This is the main half of the shell of a pluggable optical module. Datum, in mm: x rearward from the cage's front edge, y from the centreline, z up from the heat-sink face.
- Cage: section 18.35 x 8.5, tip at x 52.4. Stop face at x 48.2, in a recess at least 10.6 wide and 1.2 deep. Side flaps pull 90 N on forward-facing shoulders at x 18.6.
- Duplex LC ports (IEC 61754-20): y ±3.125, z 4.5; front at most 20 long.
- Lid seats at z 7.3; M1.6 x 6 screws at (-6.9, ±7.15) and (43.3, 0).
- Board 16.4 x 1.0: underside z 5.25, x 22.3 to 50.7; Ø3.4 hole at (43.3, 0), R0.8 notch in each long edge at x 41.
- Two chips under the board, 5 x 5 x 0.9, at (32, ±3.5): undersides z 4.35, 0.7 W and 0.4 W, cooled through a pad.
- Two optics boxes, undersides z 1.85, 0.9 W at most each. Their receptacles lie on the ports' axes: barrels Ø2.9, flanges Ø4.2 at x -5.1 to -4.3, with a 1 mm conductive gasket in front of the flanges.
- Latch arms, z 1.6 to 7.2, slide 1.8 along both sides; Ø1.4 springs at y ±6.9, z 6.55.
- Handle pivots: x -15.3, z 8.3.
- 0 to 70 °C, conductive shell, 100,000 a year, lowest cost.

One piece has to carry square ports, shoulders, pivots and seats, cheaply and 100,000 times a year. Milling the ports' 0.3 mm corners would take a 0.6 mm cutter some 9 mm deep, so I die-cast it in zinc, with one slide for the ports and one for each side. Nickel plating keeps the surface conductive.

The shoulders stay square for 0.875 mm, then ramp at 20° so the flaps ride off. Each keeps 3.3 mm of height beside the notch for the latch tip. With 0.52 mm of flap overlap over all of that height, 90 N gives 90 / (2 x 0.52 x 3.3) = 26 MPa.

The floor is at z 1.05, which leaves 0.8 mm under the boxes for a squeezed thermal pad. The springs sit in sockets walled off from the room, so the latch opens no hole in the screen. Walls go down to about 0.6 mm there. The rear boss stands up through the board, so that screw clamps metal. Threads and pivot holes are drilled after casting.

CAD program (FreeCAD, mm):

```python
"""Base."""

import FreeCAD as App
import Part
from FreeCAD import Vector
from math import hypot, radians, sin, tan

WIDTH, HEIGHT, TIP_X = 18.35, 8.5, 52.4
STOP_X, STOP_W, STOP_DEPTH = 48.2, 16.8, 1.8
SHOULDER_X, SHOULDER_LEAD, SHOULDER_RAMP = STOP_X - 29.6, 0.2, 0.55  # latch shoulders, with a ramp of 20 degrees
SIDE = WIDTH / 2
SEAM_Z, WALL_END, LIP_Z = 7.3, 44.5, 2.7
HEAD_X, HEAD_LOW, HEAD_TOP = -10, -0.5, 10.1
WINDOW_L, WINDOW_W, WINDOW_Y = 1.8, 1.6, 6.2
EDGE_R, CORNER_R, SHEET_R, DRAFT = 0.2, 0.4, 0.3, 1.5
LEAN, PLAY, SEAT_PLAY, END_PLAY = tan(radians(DRAFT)), 0.1, 0.05, 0.3
NOSE_X, NOSE_W, NOSE_LOW, NOSE_TOP = -19.1, 15.4, 1.7, 9.6
DECK_X, DECK_LOW, DECK_CHAMFER = -17.6, -0.4, 1.2
GATE_ROOM = 0.4  # behind the nose, for what is left of the cover's gate
PORT, PORT_R, PORT_PITCH, AXIS_Z, PORT_LEAD = 4.69, 0.3, 6.25, 4.5, 0.3
PORT_YS, PORT_LOW, PORT_TOP = (-PORT_PITCH / 2, PORT_PITCH / 2), AXIS_Z - PORT / 2, AXIS_Z + PORT / 2
KEY_W, EAR_W, EAR_Z = 3.4, 4.4, 1.2  # the ears' way is narrower than the plug's frame
CATCH_X, EAR_L, EAR_RAMP, KEY_L = NOSE_X + 3.4, 2.5, 1.5, 4.5
PORT_END = CATCH_X + 8.7
BARREL_D = 2.9
GASKET_X, GROOVE_W, GROOVE_H = PORT_END + 0.8, 11.3, 2 * (SEAM_Z - AXIS_Z)
GASKET_T = 1
FLANGE_X = GASKET_X + GASKET_T + PLAY
FLANGE_T = 0.8
RIB_X = FLANGE_X + FLANGE_T
ROOM_X, ROOM_W, ROOM_R = RIB_X + 1, 14.2, 0.65
BOX_X = -2.5
BOX_H = 5.3
PAD_L = 11
PAD_W = 5
PAD_T = 1
PAD_SQUEEZE = 0.2
FLOOR_Z = AXIS_Z - BOX_H / 2 - PAD_T + PAD_SQUEEZE
CARD_W = 16.4
CARD_T = 1
CARD_Z = 5.25
CARD_X, CARD_KEY_X, CARD_KEY_R = 22.3, 41, 0.8
LEDGE_W, REAR_WALL, BOSS_D, CARD_GAP = 0.7, 1, 3.2, 0.15
CARD_TOP = CARD_Z + CARD_T  # the chips' pad presses this face against the cover's rails
LEDGE_Z = CARD_Z - CARD_GAP
BOSS_Z = CARD_TOP + CARD_GAP
CHIP_X = 32
CHIP_H = 0.9
BAY_X, BAY_W = CARD_X - 2 * PLAY, CARD_W + 2 * PLAY
PEDESTAL_Z = CARD_Z - CHIP_H - PAD_T + PAD_SQUEEZE
SCREW_D = 1.6
SCREW_SUNK = 0.15
SCREW_L, TAP_DRILL, TAP_SPARE = 6, 1.25, 0.55  # the tap passes the tip, and the drill the tap
FRONT_SCREW_X, FRONT_SCREW_Y, REAR_SCREW_X = -6.9, 7.15, 43.3
SCREWS = [  # x, y, the cover's face, the boss's face
    (FRONT_SCREW_X, -FRONT_SCREW_Y, HEAD_TOP, SEAM_Z),
    (FRONT_SCREW_X, FRONT_SCREW_Y, HEAD_TOP, SEAM_Z),
    (REAR_SCREW_X, 0, HEIGHT, BOSS_Z),
]
TAPPED = [((x, y, z), SCREW_L + SCREW_SUNK - (top - z) + TAP_SPARE) for x, y, top, z in SCREWS]
SLIDER_T = 0.3
ARM_Y = 8.95
ARM_LOW = 1.6
JOGGLE_X = -9.5
DIP_X, DIP_END, DIP = 12.5, 17.2, 0.65
LIFTER_END = 20.7
LIFTER_W = 2.2
LIFTER_Z = 4.4
ARM_END = SHOULDER_X - END_PLAY
NOTCH_END = LIFTER_END + END_PLAY
CHANNEL_Y = ARM_Y - SLIDER_T / 2 - SEAT_PLAY
FITTING_SHIFT = LIFTER_END - SHOULDER_X + 2 * PLAY
SPRING_D = 1.4
SPRING_L = 7.4
SPRING_X = ARM_END - SLIDER_T - SPRING_L
SPRING_Y = 6.9
SOCKET, SOCKET_H, SOCKET_L, SOCKET_WALL = SPRING_D + 2 * PLAY, SPRING_D + PLAY, 2.8, 0.6
SOCKET_Y = SPRING_Y - SOCKET / 2
NECK_X, NECK_W = SPRING_X - SOCKET_WALL, 2 * (SOCKET_Y - SOCKET_WALL)
PIVOT = (-15.3, 8.3)
PIN_D = 1
PIVOT_DEPTH = 2.8
LOBE_X = -11.8
LOBE_Y = 5
HOLLOW_X = -13.3
HOLLOW_R = 10
LUG_X = HOLLOW_X + HOLLOW_R * (hypot(LOBE_X - HOLLOW_X, LOBE_Y) / LOBE_Y - 1)  # the bottom of the grip's hollow
LUG_END, LUG_ARC, LUG_Z = -10.9, 16, -2  # the shut grip bears on this lug of the nose
LABEL_R = 1
LABEL_SUNK = 0.15
SERIAL_X, SERIAL_Z, SERIAL_L, SERIAL_W, SERIAL_MARGIN = 29.5, 4.6, 15.8, 4.6, 0.2

ORIGIN = Vector(0, 0, 0)
X, Y, Z = Vector(1, 0, 0), Vector(0, 1, 0), Vector(0, 0, 1)


def shape(origin, u_axis, v_axis, corners):
    """A polygon of corners (u, v) or (u, v, radius)."""
    points = [origin + u_axis * c[0] + v_axis * c[1] for c in corners]
    spans = []
    for i, corner in enumerate(corners):
        point = points[i]
        r = corner[2] if len(corner) == 3 else 0
        if not r:
            spans.append((point, None, point))
            continue
        back = (points[i - 1] - point).normalize()
        ahead = (points[(i + 1) % len(points)] - point).normalize()
        half = back.getAngle(ahead) / 2
        inward = (back + ahead).normalize()
        reach = r / tan(half)
        spans.append((point + back * reach, point + inward * (r / sin(half) - r), point + ahead * reach))
    edges = []
    for (start, middle, end), following in zip(spans, spans[1:] + spans[:1]):
        if middle is not None:
            edges.append(Part.Arc(start, middle, end).toShape())
        edges.append(Part.LineSegment(end, following[0]).toShape())
    return Part.Face(Part.Wire(edges))


def rectangle(u0, u1, v0, v1, r=0):
    """Corners of a rectangle."""
    return [(u0, v0, r), (u1, v0, r), (u1, v1, r), (u0, v1, r)]


def plan(z, x0, x1, width, r=0, ys=(0,)):
    """Rectangles at height z from x0 to x1, one on each y."""
    return Part.Compound(
        [shape(Vector(0, 0, z), X, Y, rectangle(x0, x1, y - width / 2, y + width / 2, r)) for y in ys]
    )


def across(x, z0, z1, width, r=0, ys=PORT_YS):
    """Rectangles across the module at x from z0 to z1, one on each y."""
    return Part.Compound(
        [shape(Vector(x, 0, 0), Y, Z, rectangle(y - width / 2, y + width / 2, z0, z1, r)) for y in ys]
    )


def extrude_both(faces, reach):
    """Faces extruded by the vector reach to each side."""
    return faces.translated(reach * -1).extrude(reach * 2)


def tapered(start, end):
    """Solids with straight flanks from the start faces to the end faces."""
    return Part.Compound([Part.makeLoft([a, b], True, True) for a, b in zip(start.Wires, end.Wires)])


def cradle(y):
    """The U in which a receptacle's barrel lies, open toward the cover."""
    r, flare = BARREL_D / 2 + SEAT_PLAY, (SEAM_Z - AXIS_Z) * LEAN
    left, right = Vector(PORT_END, y - r, AXIS_Z), Vector(PORT_END, y + r, AXIS_Z)
    arc = Part.Arc(left, Vector(PORT_END, y, AXIS_Z - r), right).toShape()
    flanks = Part.makePolygon(
        [right, Vector(PORT_END, y + r + flare, SEAM_Z), Vector(PORT_END, y - r - flare, SEAM_Z), left]
    )
    return Part.Face(Part.Wire([arc] + flanks.Edges))


def both(y):
    return (-y, y)


drilled = True

# Body, with the thicker head and the rear lip
body = [(HEAD_X, HEAD_LOW), (0, HEAD_LOW), (0, 0), (TIP_X, 0, CORNER_R), (TIP_X, LIP_Z, EDGE_R),
        (WALL_END + LEAN * (SEAM_Z - LIP_Z), LIP_Z, EDGE_R), (WALL_END, SEAM_Z), (HEAD_X, SEAM_Z)]
base = (
    across(HEAD_X, HEAD_LOW, HEIGHT, WIDTH, EDGE_R, (0,)).extrude(X * -HEAD_X)
    .fuse(across(0, 0, HEIGHT, WIDTH, EDGE_R, (0,)).extrude(X * TIP_X))
    .common(extrude_both(shape(ORIGIN, X, Z, body), Y * WIDTH))
)

# Channels for the slider's arms, the latch shoulders with their notches
floor = CHANNEL_Y - DIP
channel = [(HEAD_X, NOSE_W / 2), (JOGGLE_X + 2 * PLAY, NOSE_W / 2), (JOGGLE_X + 2 * PLAY + CHANNEL_Y - NOSE_W / 2, CHANNEL_Y),
           (DIP_X - FITTING_SHIFT, CHANNEL_Y), (DIP_END - FITTING_SHIFT, floor), (SHOULDER_X, floor),
           (SHOULDER_X, SIDE - SHOULDER_LEAD), (SHOULDER_X + SHOULDER_RAMP, SIDE), (HEAD_X, SIDE)]
for side in both(1):
    arm_origin = Vector(0, 0, ARM_LOW - PLAY)
    base = base.cut(shape(arm_origin, X, Y, [(x, side * y) for x, y in channel]).extrude(Z * HEIGHT))
notches = plan(LIFTER_Z, SHOULDER_X, NOTCH_END, SIDE - floor, ys=both((SIDE + floor) / 2))
base = base.cut(extrude_both(notches, Z * ((LIFTER_W + END_PLAY) / 2)))

# Spring sockets, and room for the tabs' stroke
base = base.cut(plan(SEAM_Z, SPRING_X, SHOULDER_X, SOCKET, ys=both(SPRING_Y)).extrude(Z * -SOCKET_H))
base = base.cut(
    plan(SEAM_Z, SPRING_X + SOCKET_L, SHOULDER_X, SIDE - SPRING_Y, ys=both((SIDE + SPRING_Y) / 2)).extrude(Z * -SOCKET_H)
)

# Recess for the cage's stop tab, between two horns, and the lip's windows
base = base.cut(plan(0, STOP_X, TIP_X + 1, STOP_W, CORNER_R).extrude(Z * STOP_DEPTH))
base = base.cut(plan(STOP_DEPTH, STOP_X, STOP_X + WINDOW_L, WINDOW_W, EDGE_R, both(WINDOW_Y)).extrude(Z * LIP_Z))

# Recess of the serial label, open to the seam
label_l = SERIAL_L + 2 * SERIAL_MARGIN
label_origin = Vector(SERIAL_X, -SIDE, SERIAL_Z - SERIAL_W / 2 - SERIAL_MARGIN)
base = base.cut(
    shape(label_origin, X, Z, rectangle(-label_l / 2, label_l / 2, 0, HEIGHT, LABEL_R)).extrude(Y * LABEL_SUNK)
)

# Nose, with the deck that carries the plugs' catches
nose = [(NOSE_X, NOSE_LOW, EDGE_R), (DECK_X, NOSE_LOW), (DECK_X, DECK_LOW + DECK_CHAMFER, CORNER_R), (DECK_X + DECK_CHAMFER, DECK_LOW, CORNER_R),
        (HEAD_X, DECK_LOW), (HEAD_X, SEAM_Z), (HEAD_X - GATE_ROOM, SEAM_Z + END_PLAY), (HEAD_X - GATE_ROOM - PLAY, NOSE_TOP), (NOSE_X, NOSE_TOP, EDGE_R)]
base = base.fuse(extrude_both(shape(ORIGIN, X, Z, nose), Y * (NOSE_W / 2)))
base = base.common(
    extrude_both(plan(0, NOSE_X, TIP_X + 1, NOSE_W, CORNER_R), Z * HEAD_TOP)
    .fuse(extrude_both(plan(0, DECK_X, TIP_X + 1, WIDTH), Z * HEAD_TOP))
)

# Lug behind the grip, curved like its hollow
lug = [(LUG_X, DECK_LOW), (LUG_X, LUG_Z, PLAY), (LUG_X + 2 * SHEET_R, LUG_Z, SHEET_R), (LUG_END, DECK_LOW)]
centre = Vector(LUG_X + HOLLOW_R, 0, 0)
base = base.fuse(
    shape(ORIGIN, X, Z, lug)
    .revolve(centre, Z, LUG_ARC)
    .rotated(centre, Z, -LUG_ARC / 2)
)

# LC ports: parallel square bore, lead-in, the ears' way with a ramp that centres the plug, the latch's way, window behind the catches
base = base.cut(across(NOSE_X, PORT_LOW, PORT_TOP, PORT, PORT_R).extrude(X * (PORT_END - NOSE_X)))
mouths = across(NOSE_X, PORT_LOW - PORT_LEAD, PORT_TOP + PORT_LEAD, PORT + 2 * PORT_LEAD, PORT_R + PORT_LEAD)
base = base.cut(tapered(mouths, across(NOSE_X + PORT_LEAD, PORT_LOW, PORT_TOP, PORT, PORT_R)))
ear_end = CATCH_X + EAR_L
ear_way = [(NOSE_X, EAR_Z), (ear_end, EAR_Z), (ear_end + EAR_RAMP, PORT_LOW + PORT_R), (NOSE_X, PORT_LOW + PORT_R)]
for y in PORT_YS:
    base = base.cut(extrude_both(shape(Vector(0, y, 0), X, Z, ear_way), Y * (EAR_W / 2)))
base = base.cut(across(NOSE_X, EAR_Z, PORT_LOW, KEY_W).extrude(X * (PORT_END - NOSE_X)))
base = base.cut(plan(DECK_LOW, NOSE_X, CATCH_X + KEY_L, KEY_W, ys=PORT_YS).extrude(Z * (EAR_Z - DECK_LOW)))
base = base.cut(plan(DECK_LOW, CATCH_X, ear_end, EAR_W, ys=PORT_YS).extrude(Z * (EAR_Z - DECK_LOW)))
base = base.cut(plan(SEAM_Z, HEAD_X, PORT_END, PORT, ys=PORT_YS).extrude(Z * (AXIS_Z - SEAM_Z)))

# Room for the optics, the flex tails and the board
rear = WALL_END - REAR_WALL


def room(z):
    """The room's outline at height z, drawn in by the draft below the seam."""
    d = (SEAM_Z - z) * LEAN
    front_y, neck_y, bay_y = ROOM_W / 2 - d, NECK_W / 2 - d, BAY_W / 2 - LEDGE_W - d
    half = [(ROOM_X + d, front_y, ROOM_R - d), (NECK_X - d, front_y, ROOM_R - d), (NECK_X - d, neck_y, ROOM_R + d),
            (BAY_X + d, neck_y, ROOM_R + d), (BAY_X + d, bay_y, ROOM_R - d), (rear - d, bay_y, ROOM_R - d)]
    corners = [(x, -y, r) for x, y, r in half] + [(x, y, r) for x, y, r in reversed(half)]
    return shape(Vector(0, 0, z), X, Y, corners)


hollow = Part.makeLoft([room(SEAM_Z).OuterWire, room(FLOOR_Z).OuterWire], True, True)
bottom = min(hollow.Faces, key=lambda face: face.CenterOfMass.z)
base = base.cut(hollow.makeFillet(CORNER_R, bottom.Edges))
spread = (SEAM_Z - LEDGE_Z) * LEAN
base = base.cut(tapered(
    plan(LEDGE_Z, BAY_X, TIP_X, BAY_W, EDGE_R),
    plan(SEAM_Z, BAY_X - spread, TIP_X + spread, BAY_W + 2 * spread, EDGE_R + spread),
))

# The rear wall stays below the ledges, clear of the lanes that cross it
base = base.cut(plan(LEDGE_Z, rear - ROOM_R, TIP_X, CARD_W - 2 * LEDGE_W).extrude(Z * -CARD_GAP))

# Cradles of the receptacles, and the groove for their flanges and the gasket
for y in PORT_YS:
    base = base.cut(cradle(y).extrude(X * (BOX_X - PORT_END)))
groove_x0, groove_x1 = GASKET_X - SEAT_PLAY / 2, RIB_X + SEAT_PLAY / 2
inset = GROOVE_H * tan(radians(0.5))
base = base.cut(tapered(
    plan(SEAM_Z, groove_x0, groove_x1, GROOVE_W, EDGE_R),
    plan(SEAM_Z - GROOVE_H, groove_x0 + inset, groove_x1 - inset, GROOVE_W - 2 * inset, EDGE_R - inset),
))

# Heat pedestal, the board's keys, and the rear boss, which stands through the board
spread = (PEDESTAL_Z - FLOOR_Z) * LEAN
base = base.fuse(tapered(
    plan(PEDESTAL_Z, CHIP_X - PAD_W / 2, CHIP_X + PAD_W / 2, PAD_L, CORNER_R),
    plan(FLOOR_Z, CHIP_X - PAD_W / 2 - spread, CHIP_X + PAD_W / 2 + spread, PAD_L + 2 * spread, CORNER_R + spread),
))
for y in both(CARD_W / 2):
    base = base.fuse(Part.makeCylinder(CARD_KEY_R - PLAY, CARD_T, Vector(CARD_KEY_X, y, LEDGE_Z)))
boss_h = BOSS_Z - FLOOR_Z
base = base.fuse(
    Part.makeCone(BOSS_D / 2 + boss_h * LEAN, BOSS_D / 2, boss_h, Vector(REAR_SCREW_X, 0, FLOOR_Z))
)

if drilled:
    # Tapped holes, and the pivots' holes
    for mouth, depth in TAPPED:
        base = base.cut(Part.makeCylinder(SCREW_D / 2, depth, Vector(*mouth), Z * -1))
        base = base.cut(Part.makeCylinder(TAP_DRILL / 2, depth + TAP_SPARE, Vector(*mouth), Z * -1))
    for side in both(1):
        pivot = Vector(PIVOT[0], side * NOSE_W / 2, PIVOT[1])
        base = base.cut(Part.makeCylinder(PIN_D / 2, PIVOT_DEPTH, pivot, Y * -side))

result = base.removeSplitter()
Part.show(result)
```
